- Carries the rotor of a 0.85 kW servo motor, drives a coupling and turns an encoder.
- Datum: motor's mounting face, z = 0, positive to the rear.
- Coupling hub, z = -46 to -19: bore tapering 1:10 from 16.2 to 18.9, key 5 × 5 × 20, drawn on by an M12 × 1.25 nut 12 high.
- Rubber lip seal for 25 mm, z = -10.5 to -3.5.
- Ball bearings: 25 bore, z = 1 to 16, fixed both ways; 20 bore, z = 190 to 204, fixed both ways. Circlips 1.2 thick.
- Rotor sleeve and two rings, bore 28, shrunk on from the rear, z = 36 to 172.
- Encoder hub: bore 10, starts at z = 212 against a shoulder, clamped by a central M5 screw whose tip reaches z = 221.
- Loads: 15.2 N m; 490 N radial at z = -32; 98 N axial.
- 2500 rpm, 6,000 a year.

Apart from the keyway, everything on this shaft is round and on one axis, so it is turned from C45 bar in a chuck with the tailstock, and its seats and taper are ground.

The diameters fall away from a 32 mm collar toward both ends, so the rotor parts, the bearings and the encoder hub each slide on from their own side up to a shoulder. Strength isn't the limit. At the 19 mm neck, 490 N × 18 mm gives 13 MPa in bending, and the peak torque gives 11 MPa.

The taper starts at z = -45, one millimetre behind the hub's front face, so the nut bears on the hub and not on the shaft. The hub's rear face stays 5 mm clear of the next shoulder, and the taper alone seats it.

The seal runs on the same 25 mm as the front bearing, and that land is induction-hardened, because a lip with dust under it wears a groove in soft steel. The tail is 9.98 for a sliding fit in the encoder hub. Its M5 thread is 13.5 deep, enough for 12 mm of screw.

The part in OpenSCAD (millimetres):

```openscad
// Shaft.

$fn = 96;

PRESS = 0.05;
BEARING_FIT = 0.01;
SLIP = 0.02;
LEAD_IN = 0.5;
FRONT_BEARING = [25, 52, 15];  // 6205
FRONT_BEARING_AT = 1;
REAR_BEARING = [20, 47, 14];  // 6204
REAR_BEARING_AT = 190;
FRONT_SHOULDER = FRONT_BEARING_AT + FRONT_BEARING[2];
REAR_BEARING_END = REAR_BEARING_AT + REAR_BEARING[2];
FRONT_CLIP = [23.9, 1.2];
REAR_CLIP = [19, 1.2];
CLIP_PLAY = 0.1;
STACK_FROM = 44;
LAMINATIONS = 240;
LAMINATION = 0.5;
STACK = LAMINATIONS * LAMINATION;
STACK_TO = STACK_FROM + STACK;
CORE_BORE = 28;
RING_THICKNESS = 8;
SHAFT_TIP = -58;
SHAFT_END = 19;
SHAFT_STEP = -14;
TAPER_FROM = -45;
TAPER_TO = -18;
TAPER = 1 / 10;
NUT_THREAD = 12;
NUT_RELIEF = [10, 2.5];
KEY_AT = -32;  // DIN 6885 A
KEY_LENGTH = 20;
KEY_SIZE = 5;
KEY_FLOOR = 5.8;
COLLAR = 32;
REAR_COLLAR = 26;
TAIL_COLLAR = 17;
TAIL_FROM = 212;
TAIL = 10;
SHAFT_TAIL = 233;
TAIL_SCREW = 5;
TAIL_CORE = 4.2;
TAIL_THREAD = 13.5;
TAIL_DRILL = 16;
CENTRE_HOLE = 3;
TAIL_CENTRE = 6.5;

function lean(depth, draft) = depth * tan(draft);

// Half the section of a blind hole from y = 0 upward, with the point of a 140 degree drill and its thread.
module drilled(diameter, depth, thread, thread_depth) {
    polygon([
        [0, 0], [thread / 2, 0], [thread / 2, thread_depth], [diameter / 2, thread_depth],
        [diameter / 2, depth], [0, depth + lean(diameter / 2, 20)]
    ]);
}

function taper_radius(station) = (SHAFT_END - (TAPER_TO - station) * TAPER) / 2;

// The shaft's outside from tip to tail, as [radius, station], without its grooves.
function shaft_contour() =
    let (
        front = (FRONT_BEARING[0] + BEARING_FIT) / 2,
        rear = (REAR_BEARING[0] + BEARING_FIT) / 2,
        core = (CORE_BORE + PRESS) / 2,
        core_from = STACK_FROM - RING_THICKNESS,
        core_to = STACK_TO + RING_THICKNESS,
        clip_end = REAR_BEARING_END + 3.5,
        nut = NUT_THREAD / 2,
        tail = (TAIL - SLIP) / 2,
        e = LEAD_IN
    )
    [
        [nut - 1, SHAFT_TIP],
        [nut, SHAFT_TIP + 1],
        [nut, TAPER_FROM],
        [taper_radius(TAPER_FROM) - e, TAPER_FROM],
        [taper_radius(TAPER_FROM + e), TAPER_FROM + e],
        [SHAFT_END / 2, TAPER_TO],
        [SHAFT_END / 2, SHAFT_STEP],
        [front - e, SHAFT_STEP],
        [front, SHAFT_STEP + 3 * e],
        [front, FRONT_SHOULDER],
        [COLLAR / 2 - e, FRONT_SHOULDER],
        [COLLAR / 2, FRONT_SHOULDER + e],
        [COLLAR / 2, core_from],
        [core, core_from],
        [core, core_to],
        [REAR_COLLAR / 2, core_to + 3],
        [REAR_COLLAR / 2, REAR_BEARING_AT],
        [rear, REAR_BEARING_AT],
        [rear, clip_end],
        [TAIL_COLLAR / 2, clip_end + 3],
        [TAIL_COLLAR / 2, TAIL_FROM],
        [tail, TAIL_FROM],
        [tail, SHAFT_TAIL - e],
        [tail - e, SHAFT_TAIL]
    ];

// [diameter, start, width]
SHAFT_GROOVES = [
    [NUT_RELIEF[0], TAPER_FROM - NUT_RELIEF[1], NUT_RELIEF[1]],
    [FRONT_CLIP[0], FRONT_BEARING_AT - FRONT_CLIP[1] - CLIP_PLAY, FRONT_CLIP[1] + CLIP_PLAY],
    [REAR_CLIP[0], REAR_BEARING_END, REAR_CLIP[1] + CLIP_PLAY]
];

// Half the section of the shaft, with its centre holes, tail thread and grooves.
module shaft_section() {
    tip = CENTRE_HOLE / 2;
    tail = TAIL_CENTRE / 2;
    difference() {
        polygon(concat(
            [[0, SHAFT_TIP + lean(tip, 60)], [tip, SHAFT_TIP]],
            shaft_contour(),
            [[tail, SHAFT_TAIL], [0, SHAFT_TAIL - lean(tail, 60)]]
        ));
        translate([0, SHAFT_TAIL])
            mirror([0, 1])
                drilled(TAIL_CORE, TAIL_DRILL, TAIL_SCREW, TAIL_THREAD);
        for (groove = SHAFT_GROOVES)
            translate([groove[0] / 2, groove[1]])
                square([COLLAR, groove[2]]);
    }
}

module keyway() {
    translate([KEY_FLOOR, 0, KEY_AT])
        rotate([90, 0, 90])
            linear_extrude(KEY_SIZE)
                hull()
                    for (side = [-1, 1])
                        translate([0, side * (KEY_LENGTH - KEY_SIZE) / 2])
                            circle(d = KEY_SIZE);
}

difference() {
    rotate_extrude() shaft_section();
    keyway();
}
```
